This plate closes the front frame of a hull-cleaning robot and carries a brush roller, two thrusters and a camera pod. Datum: middle of its top edge, x across, z up, mm.

It stands 40 mm off the housing on M4 standoffs at (±59.5, −68) and (±64, −38). From the front come M4 screws for the roller's gussets at (±66, −13) and (±66, −28), the thruster brackets at (±75.5, −45) and (±75.5, −68), and the pod at (±64.5, −56.5). The brackets hook round its side edges at x ±80; the pod's ears lie flat over the lower standoffs. A 4.5 mm lead with a 13 mm plug passes at (0, −17), in a split grommet for an 8 mm hole in 6 mm plate.

Fingers must reach 13 mm plugs behind it at x 0 and ±28, z −65. The roller brings 30 N, 41 mm ahead, and, where its brush catches, a drag of 62 N fore or aft, 114 mm above the datum (the drive's 3 N m at the brush's radius of 48.5 mm); each thruster 45 N, while its turning moment goes straight to the housing. Sea water. We need 60 a year.

Everything here is a flat pattern of holes, so I laser cut it from 6 mm aluminium 6061-T6, then drill, tap and countersink in a jig, and hard anodise with threads and countersinks masked: left bare, they bond the plate through its stainless screws to the robot's zinc anodes. The grommet sets the 6 mm, which also gives the M4 threads eight turns.

The plate is 160 × 75 mm. A notch 102 mm wide, up to z −46, opens the way to the plugs: the outer ones end at x 34.5, and a 15 mm finger beside them needs 49.5. That leaves a leg 29 mm wide on each side. The roller's load bends the plate most at the upper standoffs, 152 mm below the drag: (30 × 0.041 + 62 × 0.152) / 2 = 5.3 N m per leg. With the holes taken off, 16 mm of width remain, and the stress is 55 MPa, a fifth of the yield strength.

The standoffs' screws are countersunk, so the pod's ears lie flat. A 5.5 mm slot runs from the lead's hole to the top edge; the lead is laid in from above and its plug never has to pass the hole. A row of seven 3.5 mm holes crosses the plate.

The part in FreeCAD (millimetres):

```python
"""End plate."""

import math

import FreeCAD as App
import Part
from FreeCAD import Vector

SIDES = (-1, 1)
CLEAR = {2: 2.4, 3: 3.4, 4: 4.5, 5: 5.5, 6: 6.6, 10: 10.2}  # clearance holes
SINK = 2.24  # countersunk head over thread diameter, ISO 10642
LEAD_D = 4.5
LEAD_SLOT = LEAD_D + 1
PLATE_Y, PLATE_T, PLATE_W, PLATE_Z = 183, 6, 160, (76, 151)
PERFORATION_Z, PERFORATION_PITCH = 113, 18.3
FACE_Y = PLATE_Y + PLATE_T
GUSSET_X = 66
GUSSET_SCREW_Z = (138, 123)
BRACKET_X = 75.5
BRACKET_Z = (106, 83)
EAR_X, EAR_Z = 64.5, 94.5
ROD_X, ROD_Z = (59.5, 64), (83, 113)
AFT = Vector(0, 1, 0)


def sunk(d, depth, x, z):
    """A countersunk clearance hole, aft from the front face."""
    head, hole = SINK * d / 2, CLEAR[d] / 2
    sink = head - hole
    cone = Part.makeCone(head, hole, sink, Vector(x, -FACE_Y, z), AFT)
    return cone.fuse(Part.makeCylinder(hole, depth - sink, Vector(x, -FACE_Y + sink, z), AFT))


def bored(d, depth, x, z):
    """A plain hole, aft from the front face."""
    return Part.makeCylinder(d / 2, depth, Vector(x, -FACE_Y, z), AFT)


def rounded(x, z, radius):
    """A block as thick as the plate, from x[0] to x[1] and z[0] to z[1], with rounded corners."""
    block = Part.makeBox(x[1] - x[0], PLATE_T, z[1] - z[0], Vector(x[0], -FACE_Y, z[0]))
    return block.makeFillet(radius, [e for e in block.Edges if e.BoundBox.YLength > PLATE_T / 2])


SMALL_HOLE = 3.5
LEAD_HOLE = 8
PLATE_TAPS = [(s * x, z) for s in SIDES for x, z in [*[(GUSSET_X, z) for z in GUSSET_SCREW_Z], *[(BRACKET_X, z) for z in BRACKET_Z]]]
EARS = [(s * EAR_X, EAR_Z) for s in SIDES]
RODS = [(s * x, z) for s in SIDES for x, z in zip(ROD_X, ROD_Z)]
PERFORATIONS = [(k * PERFORATION_PITCH, PERFORATION_Z) for k in range(-3, 4)]
PLATE_LEAD_Z = 134
BOW_NOTCH = (-51, 51)
NOTCH_TOP = 105


def lead_opening():
    """The lead's hole, open to the top edge through a slot."""
    r, half = LEAD_HOLE / 2, LEAD_SLOT / 2
    low = PLATE_LEAD_Z + math.sqrt(r**2 - half**2)
    high = 2 * PLATE_Z[1] - PLATE_LEAD_Z
    right, left = Vector(half, -FACE_Y, low), Vector(-half, -FACE_Y, low)
    arc = Part.Arc(right, Vector(0, -FACE_Y, PLATE_LEAD_Z - r), left).toShape()
    # the roller's lead is laid in from above
    slot = Part.makePolygon([left, Vector(-half, -FACE_Y, high), Vector(half, -FACE_Y, high), right])
    return Part.Face(Part.Wire([arc, *slot.Edges])).extrude(AFT * PLATE_T)


def plate_blank(notch):
    """Drawn in place on the robot, y pointing aft: the datum, on the front face, lies at x 0, y -189, z 151."""
    plate = rounded((-PLATE_W / 2, PLATE_W / 2), PLATE_Z, 3)
    tools = [bored(d, PLATE_T, x, z) for places, d in ((PERFORATIONS, SMALL_HOLE), (PLATE_TAPS, 4)) for x, z in places]
    tools.append(lead_opening())
    tools.append(rounded(notch, (2 * PLATE_Z[0] - NOTCH_TOP, NOTCH_TOP), 6))
    tools += [sunk(4, PLATE_T, x, z) for x, z in RODS]
    return plate.cut(tools)


plate = plate_blank(BOW_NOTCH)
plate = plate.cut([bored(4, PLATE_T, x, z) for x, z in EARS])

result = plate.removeSplitter()
Part.show(result)
```
